Close the top of a router's vertical slide and carry its drive. Datum: the middle of the slide's rear edge; x across, d forward.

- Slide: a hollow aluminium profile, 180 × 80 mm, with M5 threads at x = ±83.5, d = 6.5 and 73.5.
- Two guide shafts end level with it at x = ±34, d = 16.5, with M6 threads.
- Bearing housing: a 40 mm body hangs through the plate at x = 0, d = 43. Its 78 mm flange lies on top, under a motor with M5 screws on a 47.14 mm square.
- Cable chain: its foot has M3 screws at x = 46 and 66, d = 4.
- An earth lead ends in an M4 lug near x = 67, d = 66.
- Stops: two screw heads on the carriage behind, 10 mm across, at x = ±55 and reaching to d = 3. They catch the plate's underside 1.5 mm below the lowest travel.

The drive pushes or pulls with up to 2,260 N. Wood dust, and a visible place on the machine. 100 a year.

Everything here is a flat pattern of holes, so the plate is laser-cut from 10 mm 6061-T6, then drilled, tapped and powder-coated. The earth point is masked bare.

Thickness comes from the thrust. Pulled up, the plate hangs from corner screws 167 mm apart. Without help from the shaft screws, the 43.7 mm of width beside the housing's hole would see 2,260 × 167 / 4 ÷ (43.7 × 10² / 6) = 130 MPa, about half of what 6061-T6 bears. Ten millimetres also gives the motor's M5 threads two diameters.

The plate overhangs the profile by 2 mm all round. The housing passes a 40.3 mm hole.

The shaft screws are countersunk. Their heads reach to 36 mm from the drive's axis, under the flange's 39 mm radius, so anything standing proud would tilt the housing.

Chain foot and earth lug get threads of their own, M3 and M4. The rear edge runs straight, 2 mm behind the profile, so that it lies over both stops' heads by 5 mm. A notch over the left one, in to d = 4, would let that head pass with 1 mm to spare. The right stop alone would catch the slide, and the drive would twist it on its rollers with up to 2,260 N × 55 mm = 124 Nm.

The model, in CadQuery:

```python
"""Z top plate. y = -d, and the underside lies at z = 0."""

import cadquery as cq

ROLLER_W = 20
ROLLER_COLLAR = (14, 8.5)
SHIM = 1  # under the Y and Z axles; packs of 0 to 2 match the rollers' span to that of the shafts
MOTOR_HOLES = 47.14
Z_PROFILE = (180, 80, 398)
Z_END_T = 10
Z_END_OVER = 2
Z_GAP = 3
Z_SHAFT_X = 34
Z_SCREW_D = 43
Z_PORTS = [(x, d) for x in (-83.5, 83.5) for d in (6.5, 73.5)]
HOUSING = (40, 68)
Z_CHAIN = (38, 20, 24, 40)
Z_CHAIN_X = 56
Z_CHAIN_D = 22
Z_LANES, SLIDE_EARTH_D = [Z_CHAIN_X + x for x in (-11.5, -4.8, 1.6, 6.2, 10.8)], 66
SIDES = (1, -1)
ROLLER_OUT = ROLLER_W / 2 + ROLLER_COLLAR[1] + SHIM  # from a roller's middle to its plate
Z_SHAFT_D = ROLLER_OUT - Z_GAP
CLEAR = {3: 3.4, 4: 4.5, 5: 5.5, 6: 6.6, 8: 9}

Z_SHAFTS = [(s * Z_SHAFT_X, -Z_SHAFT_D) for s in SIDES]
Z_CORNERS = [(x, -d) for x, d in Z_PORTS]
Z_CHAIN_SCREWS = [(Z_CHAIN_X + s * 10, Z_CHAIN[1] / 2 + 8 - Z_CHAIN_D) for s in SIDES]
SLIDE_EARTH = (Z_LANES[-1], -SLIDE_EARTH_D)

w, depth, _ = Z_PROFILE

plate = (
    cq.Workplane("XY", origin=(0, -depth / 2, 0))
    .box(w + 2 * Z_END_OVER, depth + 2 * Z_END_OVER, Z_END_T, centered=(True, True, False))
    .edges("|Z")
    .fillet(4)
)

plate = (
    plate.faces(">Z")
    .workplane(origin=(0, 0, 0))
    .pushPoints(Z_CORNERS)
    .hole(CLEAR[5])
    .pushPoints(Z_CHAIN_SCREWS)
    .hole(3)
    .pushPoints([SLIDE_EARTH])
    .hole(4)
    # Holes for ISO 10642 heads.
    .pushPoints(Z_SHAFTS)
    .cskHole(CLEAR[6], 2 * 1.12 * 6, 90)
)

plate = (
    plate.faces(">Z")
    .workplane(origin=(0, -Z_SCREW_D, 0))
    .hole(HOUSING[0] + 0.3)
    .rarray(MOTOR_HOLES, MOTOR_HOLES, 2, 2)
    .hole(5)
)

result = plate
```
